A fan blows out through the front of an outdoor air-conditioner, and this guard covers it. Distances are from the fan's axis and forward of the panel's face.

- The fan is 416 mm across and turns at 900 rpm. Its blades come to 36 mm behind the face.
- The panel's opening is 450 mm across at the face.
- A 12 mm test finger pushed with 5 N must not get through.
- Air leaves at about 0.5 m³/s, so block little of it.
- It is held by four screws from inside the panel, 246.5 mm from the axis at 45° to the upright. No screw may show.
- A top cover's edge lies 230.5 mm above the axis; stay below it.
- Stand out no more than 30 mm.
- Years of sun, rain and frost.
- 200,000 a year.

Hundreds of openings in one piece call for injection moulding, here in UV-stabilised polypropylene. Fifteen rings at 12.85 mm pitch surround a 62 mm disc. The bars are 2.2 mm wide at the back and, with 1° of draft, 2.5 mm at the face, which leaves 10.3 mm between rings. The gap next to the disc is 20 mm, but the ribs divide it into openings at most 11.2 mm wide.

Thin bars pass air but can be pushed apart, so they are 9 mm deep and tied by 24 ribs in every row. I estimate 10 N to force a finger between two rings; that must be tested. The bars stand 11 to 20 mm in front of the face, some 47 mm from the blades.

The rim is a cone, 508 mm across at the panel, with a 2.0 mm wall (2.2 mm measured along the radius). It is cut flat 229.5 mm above the axis to clear the top cover. Four bosses behind it take 3.5 mm tapping screws.

CAD program (FreeCAD, mm):

```python
"""Grille."""

import math

import FreeCAD as App
import Part
from FreeCAD import Vector

WALL, DRAFT = 2.2, 1  # mouldings
GRILLE_R, GRILLE_FLAT, GRILLE_H, RIM_LEAN, FLAT_LEAN = 254, 229.5, 20, 9, 5
DISC_R, RING_R, RING_PITCH, RINGS = 31, 52.3, 12.85, 15
BAR, BAR_DEPTH, RIBS, RIB_START, RIB_STAGGER = 2.2, 9, 24, 12.4, -2.85
BARS_Z, GRILLE_BOSS_R, SPRUE_D = GRILLE_H - BAR_DEPTH, 246.5, 4
SMALL_PILOT = 2.8

ORIGIN, Z_AXIS = Vector(0, 0, 0), Vector(0, 0, 1)


def polar(radius, angle):
    return Vector(radius * math.cos(math.radians(angle)), radius * math.sin(math.radians(angle)), 0)


def polygon_face(points):
    return Part.Face(Part.makePolygon(points + points[:1]))


GRILLE_BOSSES = [polar(GRILLE_BOSS_R, a) for a in range(45, 360, 90)]


def grille_cone(inset):
    """The rim's cone, with a flat under the top cover."""
    flat = GRILLE_FLAT - inset
    beyond = polygon_face([
        Vector(-GRILLE_R, flat, 0),
        Vector(-GRILLE_R, 2 * GRILLE_R, 0),
        Vector(-GRILLE_R, 2 * GRILLE_R, GRILLE_H),
        Vector(-GRILLE_R, flat - FLAT_LEAN, GRILLE_H),
    ]).extrude(Vector(2 * GRILLE_R, 0, 0))
    cone = Part.makeCone(GRILLE_R - inset, GRILLE_R - inset - RIM_LEAN, GRILLE_H)
    # the seam goes to the side that the flat removes
    return cone.rotated(ORIGIN, Z_AXIS, 90).cut(beyond)


def grille_window(inner, outer):
    """One opening between two rings and two ribs."""
    bottom, height = BARS_Z - 0.2, BAR_DEPTH + 0.4
    top = bottom + height
    lean = height * math.tan(math.radians(DRAFT))
    sector = polygon_face([
        Vector(inner, 0, bottom),
        Vector(inner + lean, 0, top),
        Vector(outer - lean, 0, top),
        Vector(outer, 0, bottom),
    ]).revolve(ORIGIN, Z_AXIS, 360 / RIBS)
    rib = polygon_face([
        Vector(0, -BAR / 2, bottom),
        Vector(0, BAR / 2, bottom),
        Vector(0, BAR / 2 + lean, top),
        Vector(0, -BAR / 2 - lean, top),
    ]).extrude(Vector(2 * outer, 0, 0))
    return sector.cut(rib).cut(rib.rotated(ORIGIN, Z_AXIS, 360 / RIBS)).Solids[0]


rings = [RING_R + k * RING_PITCH for k in range(RINGS)]
windows = []
for k, radii in enumerate(zip([DISC_R] + [r + BAR / 2 for r in rings], [r - BAR / 2 for r in rings] + [GRILLE_R])):
    window = grille_window(*radii)
    windows += [
        window.rotated(ORIGIN, Z_AXIS, RIB_START + k * RIB_STAGGER + j * 360 / RIBS)
        for j in range(RIBS)
    ]

bosses = [Part.makeCone(3.5, 3.7, GRILLE_H, p) for p in GRILLE_BOSSES]
pilots = [Part.makeCylinder(SMALL_PILOT / 2, 10, p) for p in GRILLE_BOSSES]
cavity = grille_cone(WALL).cut(bosses)  # screwed from inside the panel
rim = grille_cone(0).cut(cavity).cut(pilots)

below = Part.makeBox(2 * GRILLE_R, 2 * GRILLE_R, BARS_Z, Vector(-GRILLE_R, -GRILLE_R, 0))
recess = Part.makeCone(DISC_R - WALL, DISC_R - WALL - 0.2, BAR_DEPTH - WALL, Vector(0, 0, BARS_Z))
sprue = Part.makeCone(SPRUE_D / 2, SPRUE_D / 2 + 0.3, GRILLE_H - WALL)  # the sprue's stub, cut level with the rim

grille = grille_cone(WALL / 2).cut(below).cut(recess).cut(windows)
grille = grille.fuse(sprue).fuse(rim).removeSplitter()

result = grille
Part.show(result)
```
